An operator must see how much kief has gathered in a dust collector, and this part is its window all round. It stands between a turned metal floor and a spun metal can of 250 mm outside diameter and 1.5 mm wall, to which it is bonded with silicone. The floor has a spigot of 240 mm with an O-ring of 4 mm cord round it, which seals against this part's lower end. Three tie rods inside, reaching out to 221 mm, press the stack together with about 1 kN each. Window and can share 189 mm of height, and a level switch on the can begins 78 mm above the window's seat. The floor comes off for washing. Thirty a year are needed.

The simplest window that shows the level from any side is a clear ring the size of the can. I take tinted acrylic tube of 250 mm outside diameter, so the outside runs on without a step.

With a 4 mm wall the bore is 242 mm. It clears the 240 mm spigot by 1 mm all round, and the end face still covers the middle of the O-ring, at 244 mm. At the top the can's 1.5 mm edge rests wholly on the 4 mm face, which leaves room inside it for the silicone.

The three rods press with 3 kN through the can's edge, π × 248.5 × 1.5 = 1,170 mm², so about 2.6 N/mm², which acrylic bears easily.

A length of 68 mm gives a tall window and leaves 10 mm of can below the level switch.

Both ends are plain and square, so the part is sawn from stock tube and faced on a lathe. Left as sawn, the lower end would have marks that let air past the O-ring, and chips that start cracks. Grooves or threads would only start cracks and hold powder. Acrylic doesn't conduct, so the metal rods have to earth the floor.

The part in OpenSCAD (millimetres):

```openscad
// Sight tube.

$fn = 360;

eps = 0.01;

collector_d = 250;
collector_tube = 68;
collector_wall = 4;

// A plain ring.
module ring(inner, outer, z0, z1) {
    translate([0, 0, z0])
        difference() {
            cylinder(d = outer, h = z1 - z0);
            translate([0, 0, -eps])
                cylinder(d = inner, h = z1 - z0 + 2 * eps);
        }
}

ring(collector_d - 2 * collector_wall, collector_d, 0, collector_tube);
```
